This guard covers the upper lift chain at a palletizer's left front post. From the post's centre, x runs outward, y toward the machine's middle; heights are from the floor. The chain reaches x ±99, y 380. M6 threads wait in a face at x 123 (y 107.5, heights 2,140 and 2,290) and one at y 448 (x 35, heights 2,127 and 2,277). An I-beam, x ±60 with an 8 mm web, runs from 2,350 to 2,590; a bearing stand, x ±120, sits on it above y 420. A gearbox bracket fills y below 202 from 2,510 up. Neighbouring guards end at 2,114 and begin at 2,600; the upper one's inner face is at x 138. The palletizer runs inside a fence whose gates stop it. Hands may touch it. Six a year.

The guard must keep hands off the chain and fit round the beam and gearbox. One sheet with one bend fits round them and covers the chain's outer side and part of the side toward the machine's middle: an outer face at x 125 and a return at y 450. It is 2 mm DC01, laser-cut, bent and painted. The inner face clears the chain by about 24 mm.

The guard alone does not keep hands off the chain. The inner side stays open, where the lifting frame hangs on the chain; that run, at x -73 to -99, also lies past the return's end at x -70. Above the post, from 2,350 to about 2,500 mm, a hand fits through the 63 mm between beam and outer face and reaches the chain about 210 mm behind the guard's front edge. Toward the machine's middle, from 2,360 to 2,580 mm, a hand fits through the 66 mm between the beam's web and the return's edge and reaches the chain about 70 mm behind. So the palletizer may run only with its fence closed.

It stands from 2,116 to 2,598 mm, leaving 2 mm of height to each neighbouring guard. The upper one stands farther out, so a 13 mm slot remains there. A finger fits through it and reaches the chain, 26 mm in from the outer face; this too is left to the fence. The outer face starts at y 92, so it laps the screwed face. Four 7 mm holes take the M6 screws.

The return reaches in to x -70. From 2,340 mm up it narrows to a 55 mm lip, 10 mm off the beam, and it stops at 2,580 mm, under the bearing stand. A notch above 2,505 mm, out to y 205, clears the gearbox bracket.

The outline's edges are broken 0.3 mm for hands.

The model, in CadQuery:

```python
"""Front guard B, drawn upside down (hand -1): x and y run from the post's centre, and z is minus the height above the floor."""

import cadquery as cq

CLEAR = {6: 7, 8: 9, 10: 11, 12: 13.5, 14: 15.5, 16: 17.5, 20: 22}  # clearance holes
SHEET, SHEET_R = 2, 2  # guards and ducts: thickness, inside radius
EDGE_BREAK = 0.3  # brushed onto the cut edges of sheets that a hand or a cable meets
FRONT_Y = -1350
POST = 200
POST_TOP = 2330
CAP_T = 20
BEAM_Z = POST_TOP + CAP_T
BEAM_H = 240
BEAM_W = 120
BEAM_TOP = BEAM_Z + BEAM_H
COPE_Z = 2510  # the web's top under the gearbox
BATTEN_T = 15
BATTEN_SCREWS = 50
SEAM_Z = 2115
BATTEN_Z = (1500, SEAM_Z, 2265)
UPRIGHT_GUARD_X, UPRIGHT_GUARD_Y, UPRIGHT_GUARD_LAP, UPRIGHT_GUARD_RETURN = 125, 450, 8, 195
GUARD_BEAM_GAP = 10  # round the side beam, in an upper guard's return
GUARD_ARM_X = 35
GUARD_ARM_SCREWS = 24
SIDE_GUARD_Z = 2600
SIDE_GUARD_FRONT = -1145


def block(x, y, z):
    """A box between two values on each axis."""
    return (
        cq.Workplane("XY")
        .box(abs(x[1] - x[0]), abs(y[1] - y[0]), abs(z[1] - z[0]))
        .translate((sum(x) / 2, sum(y) / 2, sum(z) / 2))
    )


def deburred(blank):
    """The sheet with both edges of its outline broken."""
    bend = SHEET_R + SHEET

    def on_outline(edge):
        centre = edge.Center()
        across = abs(edge.Length() - SHEET) < 0.01
        along_bend = (
            edge.Length() > 2 * bend
            and centre.x > UPRIGHT_GUARD_X - bend - 0.01
            and centre.y > UPRIGHT_GUARD_Y - bend - 0.01
        )
        return not (across or along_bend or edge.IsClosed())  # closed edges are the screw holes

    return blank.edges().filter(on_outline).chamfer(EDGE_BREAK)


GUARD_SCREW_Y = POST / 2 + BATTEN_T / 2
UPPER_GUARD_SCREWS = [SEAM_Z + BATTEN_SCREWS / 2, BATTEN_Z[2] + BATTEN_SCREWS / 2]
UPPER_RETURN_SCREWS = [z + GUARD_ARM_SCREWS / 2 for z in BATTEN_Z[1:]]


def upper_guard():
    """Its return narrows to a lip beside the side beam, and stops under the pedestal; at the front it is notched round the gearbox."""
    top = SIDE_GUARD_Z - 2
    bend = SHEET_R + SHEET
    side_y = POST / 2 - UPRIGHT_GUARD_LAP
    return_y = (UPRIGHT_GUARD_Y - 8, UPRIGHT_GUARD_Y)

    guard = (
        cq.Workplane("XY", origin=(0, 0, -(SEAM_Z + 1)))
        .moveTo(UPRIGHT_GUARD_X, side_y)
        .lineTo(UPRIGHT_GUARD_X, UPRIGHT_GUARD_Y - bend)
        .tangentArcPoint((-bend, bend))
        .lineTo(UPRIGHT_GUARD_X - UPRIGHT_GUARD_RETURN, UPRIGHT_GUARD_Y)
        .lineTo(UPRIGHT_GUARD_X - UPRIGHT_GUARD_RETURN, UPRIGHT_GUARD_Y - SHEET)
        .lineTo(UPRIGHT_GUARD_X - bend, UPRIGHT_GUARD_Y - SHEET)
        .tangentArcPoint((SHEET_R, -SHEET_R))
        .lineTo(UPRIGHT_GUARD_X - SHEET, side_y)
        .close()
        .extrude(-(top - SEAM_Z - 1))
    )
    guard = (
        guard
        .cut(block((-POST, BEAM_W / 2 + GUARD_BEAM_GAP), return_y, (-(BEAM_Z - GUARD_BEAM_GAP), -top)))
        .cut(block((-POST, POST), return_y, (-(BEAM_TOP - GUARD_BEAM_GAP), -top)))
        .cut(block((0, POST), (0, SIDE_GUARD_FRONT - FRONT_Y), (-(COPE_Z - 5), -top)))
    )

    side_holes = (
        cq.Workplane("YZ", origin=(UPRIGHT_GUARD_X, 0, 0))
        .pushPoints([(GUARD_SCREW_Y, -z) for z in UPPER_GUARD_SCREWS])
        .circle(CLEAR[6] / 2)
        .extrude(-2 * SHEET)
    )
    return_holes = (
        cq.Workplane("XZ", origin=(0, UPRIGHT_GUARD_Y, 0))
        .pushPoints([(GUARD_ARM_X, -z) for z in UPPER_RETURN_SCREWS])
        .circle(CLEAR[6] / 2)
        .extrude(2 * SHEET)
    )
    return guard.cut(side_holes).cut(return_holes)


result = deburred(upper_guard())
```
